A spray lance under a drone tilts when its servo's pinion climbs round a fixed gear. Design that gear. All positions are from the tilt axis, with the lance level.

- The gear sits on a 9.98 mm axle, against the flat side of a fixed post with four M3 threads at (±6.5, ±6.5) mm.
- The pinion has 18 teeth, module 1, 20° pressure angle and 8 mm width, at a centre distance of 33 mm.
- A 6 mm pin on the swinging frame, 16.5 mm below the axis, has to end the tilt at 30° each way.
- There is 10 mm between the post and the swinging frame.
- Torque is 3 N·m in work, and 12 N·m if the servo stalls against the stop.
- It works inside a closed housing; 150 a year.

With 18 teeth on the pinion and 33 mm between centres, the wheel has 48 teeth. It is 8 mm wide like the pinion, which leaves 2 mm to the swinging frame.

A stalled servo puts 12 N·m / 24 mm = 500 N on a tooth. That is about 500 / (8 × 1 × 0.4) = 156 MPa at its root, well inside what 7075-T6 bears, so steel's extra weight buys nothing.

An arc slot 6.2 mm wide, at 16.5 mm radius, takes the pin and stops it at 30° each way, so the stop needs no piece besides the pin. The screw heads sink 3.5 mm deep and clear the frame. Six 8 mm holes lighten the rest of the web.

The blank is turned, drilled and slotted, then hobbed on its bore, so the teeth run true to the axle.

CAD program (CadQuery, mm):

```python
"""Pitch wheel."""

import math
import cadquery as cq

CLEAR = {2: 2.4, 2.2: 2.5, 2.5: 2.9, 2.9: 3.3, 3: 3.4, 4: 4.5}  # clearance holes
TILT = 30
MODULE = 1
WHEEL_TEETH = 48
GEAR_W = 8
BACKLASH = 0.08
WHEEL_SCREWS = [(x, y) for x in (-6.5, 6.5) for y in (-6.5, 6.5)]
WHEEL_SEAT, WHEEL_HOLES, WHEEL_HOLE_D, WHEEL_HOLE_AT = 4.5, 8, 8, 16.5
STOP_PIN = (6, 12)  # diameter and length; it sits in the swinging frame, and its slot in the wheel ends the pitch just beyond 30 degrees each way


def polar(r, a):
    return (r * math.cos(a), r * math.sin(a))


def gear(teeth):
    """Involute outline, 20 degrees, with a tooth on the x axis."""
    pitch, alpha = MODULE * teeth / 2, math.radians(20)
    base, root, tip = pitch * math.cos(alpha), pitch - 1.25 * MODULE, pitch + MODULE
    involute = lambda a: math.tan(a) - a
    half = lambda r: (math.pi * MODULE / 2 - BACKLASH) / 2 / pitch + involute(alpha) - involute(math.acos(min(base / r, 1)))
    radii = [root + (tip - root) * k / 4 for k in range(5)]
    step = 2 * math.pi / teeth
    outline = cq.Workplane("XY").moveTo(*polar(root, -half(root)))
    for k in range(teeth):
        middle = k * step
        rise, fall = ([polar(r, middle + side * half(r)) for r in radii[::-side]] for side in (-1, 1))
        outline = (
            outline.spline(rise[1:], includeCurrent=True)
            .threePointArc(polar(tip, middle), fall[0])
            .spline(fall[1:], includeCurrent=True)
            .threePointArc(polar(root, middle + step / 2), polar(root, middle + step - half(root)))
        )
    return outline.close()


WHEEL_WINDOWS = [polar(WHEEL_HOLE_AT, math.radians((k + 0.5) * 360 / WHEEL_HOLES)) for k in range(WHEEL_HOLES)]
WHEEL_WINDOWS = [(x, y) for x, y in WHEEL_WINDOWS if y > -WHEEL_HOLE_AT / 2]


def stop_slot():
    r = (STOP_PIN[0] + 0.2) / 2
    inner, outer = WHEEL_HOLE_AT - r, WHEEL_HOLE_AT + r
    start, end = math.radians(270 - TILT), math.radians(270 + TILT)
    cap = r / WHEEL_HOLE_AT
    # the middle of each round end lies on the tangent to the slot's centre line
    reach, turn = math.hypot(WHEEL_HOLE_AT, r), math.atan(cap)
    return (
        cq.Workplane("XY")
        .moveTo(*polar(outer, start))
        .threePointArc((0, -outer), polar(outer, end))
        .threePointArc(polar(reach, end + turn), polar(inner, end))
        .threePointArc((0, -inner), polar(inner, start))
        .threePointArc(polar(reach, start - turn), polar(outer, start))
        .close()
    )


def make_pitch_wheel():
    return (
        gear(WHEEL_TEETH)
        .extrude(GEAR_W)
        .faces(">Z")
        .workplane(origin=(0, 0, 0))
        .tag("top")
        .hole(10)
        .workplaneFromTagged("top")
        .pushPoints(WHEEL_SCREWS)
        .cboreHole(CLEAR[3], 6, GEAR_W - WHEEL_SEAT)
        .workplaneFromTagged("top")
        .pushPoints(WHEEL_WINDOWS)
        .hole(WHEEL_HOLE_D)
        .cut(stop_slot().extrude(GEAR_W))
    )


result = make_pitch_wheel()
```
